This side plate stiffens the tower of a vertical lift. Datum: lift axis, z = 0 on the mounting flange.

- Foot: top face at z = 34, x = −111 to 35, y = −68 to −52. M6 screws from below at x = −86, −36, 14 and 6 mm dowels standing 8 mm proud at x = −70, −2, all at y = −60.
- Back plate: 12 mm thick, front face at x = −99, edge at y = −64, z = 86 to 390. M5 screws at y = −58, z = 100, 192, 284, 376 enter by 10 mm.
- Sensor bracket: 3 mm plate, outer face at y = −68, back end x = −43.5, z = 191 to 211, adjustable by 1 mm up and down. M4 screws at x = −39 and −25.5, z = 201. The sensor above z = 216 and the bracket's 3 mm shelf under it, which crosses the plate's whole thickness, start at x = −21.5 and need free space.
- Customer's guard: M5 at x = −81, z = 114, 164, 323, 368.

The carriage moves at y = −42; its sensor flag, at x = −9 to −8, reaches out to y = −50.5 and passes behind the plate. Load: 600 N along the lift axis. 300 a year.

A flat plate can be milled from 6061-T6 stock with little waste if two blanks are sawn head to tail (singly, from a rectangle, nearly half is lost), and 16 mm gives the M5 and M6 threads enough metal round them. The plate tapers from 146 mm at the foot to 28.5 mm at the top, because the bending lessens toward the top and the front must stay open. At the sensor's seat the sloping edge is at x = −25, so the sensor clears it by 3.5 mm. The shelf lies lower, where the plate is wider, and clears it by about 2 mm when set 1 mm down.

The load acts far in front of the plate. Counting only the 55 mm between back plate and bracket pocket, 600 N at 71.5 mm gives about 5 MPa of bending, so stiffness governs.

A 12 × 12 mm rebate takes the back plate and locates it on two faces; a 4 mm lip covers its edge. The bracket lies in a pocket 3 mm deep, flush with the outside. The pocket is 31 mm high for a 20 mm plate, which leaves room to slide. The inner face stands 10 mm from the carriage but only 1.5 mm from its flag, so no screw may stand out of that face in the flag's way.

CAD program (CadQuery, mm):

```python
"""Front gusset.

The origin is its outer back corner on the foot: x = -111, y = -68 from the lift axis, and 34 above the mounting flange.
Heights in the product's frame, such as TOWER_TOP and SENSOR_Z, count from 96 below the mounting flange.
"""

import cadquery as cq

PITCH = {3: 0.5, 4: 0.7, 5: 0.8, 6: 1, 8: 1.25}
KNIFE_DEPTH = 0.7
KNIFE_BITE = 0.3
GASKET_T = 2
GASKET_PROUD = GASKET_T - KNIFE_DEPTH - KNIFE_BITE
BASE_T = 25
PEDESTAL_T = 17
FLANGE_GAP = 53
PEDESTAL_TOP = GASKET_PROUD + PEDESTAL_T
BASE_Z = PEDESTAL_TOP + FLANGE_GAP
BASE_TOP = BASE_Z + BASE_T
TOWER_BACK, TOWER_TOP = -111, 486
FOOT_L = 152
FOOT_T = 16
FOOT_H = 34
GUSSET_TOP_W, GUSSET_CORNER, GUSSET_BACK_CORNER = 28.5, 5, 2
GUARD_HOLE_X, GUARD_HOLE_Z = -81, (210, 260, 419, 464)  # free tapped holes for the customer's guard
GUSSET_T = 16
REBATE = 12
BACK_T = 12
GUSSET_Z = BASE_TOP + FOOT_H
GUSSET_H = TOWER_TOP - GUSSET_Z
TAPER = (FOOT_L - GUSSET_TOP_W) / (GUSSET_H + FOOT_H - FOOT_T)
GUSSET_W = GUSSET_TOP_W + TAPER * GUSSET_H
SENSOR_X = -8.5
SENSOR_Z = 312
BRACKET_TAIL = 35
BRACKET_SCREW_X = (-30.5, -17)
BRACKET_SCREW_Z = -15
POCKET_DEPTH, POCKET_H, POCKET_CORNER, POCKET_PLAY = 3, 31, 4, 0.5

# hole places in the product's frame
guard_screws = [(GUARD_HOLE_X, z) for z in GUARD_HOLE_Z]
bracket_screws = [(SENSOR_X + x, SENSOR_Z + BRACKET_SCREW_Z) for x in BRACKET_SCREW_X]
gusset_screws = [(x, 0) for x in (-86, -36, 14)]
gusset_dowels = [(x, 0) for x in (-70, -2)]
back_screws = [(z, 0) for z in (196, 288, 380, 472)]

# the faces that are drilled, with the product's coordinates along them
outside = cq.Workplane("XZ", origin=(-TOWER_BACK, 0, -GUSSET_Z))
pocket_floor = cq.Workplane("XZ", origin=(-TOWER_BACK, POCKET_DEPTH, -GUSSET_Z))
underside = cq.Workplane(cq.Plane((-TOWER_BACK, GUSSET_T / 2, 0), (1, 0, 0), (0, 0, -1)))
back = cq.Workplane("ZY", origin=(BACK_T, GUSSET_T - REBATE / 2, -GUSSET_Z))


def tapped(part, face, points, m, depth, mouth=0.3):
    """Blind tapped holes, drilled three pitches deeper than their threads."""
    return (
        part.copyWorkplane(face)
        .pushPoints(points).cskHole(m, m + 2 * mouth, 90, depth)
        .pushPoints(points).hole(round(m - PITCH[m] + 0.01, 1), depth + 3 * PITCH[m])
    )


part = (
    cq.Workplane("XZ")
    .polyline([(0, 0), (GUSSET_W, 0), (GUSSET_TOP_W, GUSSET_H), (0, GUSSET_H)]).close()
    .extrude(-GUSSET_T)
    .faces(">Z").edges(">X").fillet(GUSSET_CORNER)
    .faces(">Z").edges("<X").fillet(GUSSET_BACK_CORNER)
)

# rebate for the back plate
rebate = cq.Workplane("XY").box(BACK_T, REBATE, GUSSET_H, centered=False).translate((0, GUSSET_T - REBATE, 0))
part = part.cut(rebate)

# pocket in which a sensor bracket slides, placed by its closed lower corner
corner = (SENSOR_X - TOWER_BACK - BRACKET_TAIL - POCKET_PLAY, 0, SENSOR_Z - GUSSET_Z - POCKET_H)
pocket = (
    cq.Workplane("XY")
    .box(2 * BRACKET_TAIL, POCKET_DEPTH, POCKET_H, centered=False)
    .edges("|Y").fillet(POCKET_CORNER)
    .translate(corner)
)
part = part.cut(pocket)

# through tapped holes
part = part.copyWorkplane(outside).pushPoints(guard_screws).cskHole(5, 5 + 2 * 0.6, 90)
part = part.copyWorkplane(pocket_floor).pushPoints(bracket_screws).cskHole(4, 4 + 2 * 0.3, 90)

part = tapped(part, underside, gusset_screws, 6, 15)
part = part.copyWorkplane(underside).pushPoints(gusset_dowels).cskHole(6 + 0.02, 6 + 0.8, 90, 9)  # slip fit
part = tapped(part, back, back_screws, 5, 11.5)

result = part
```
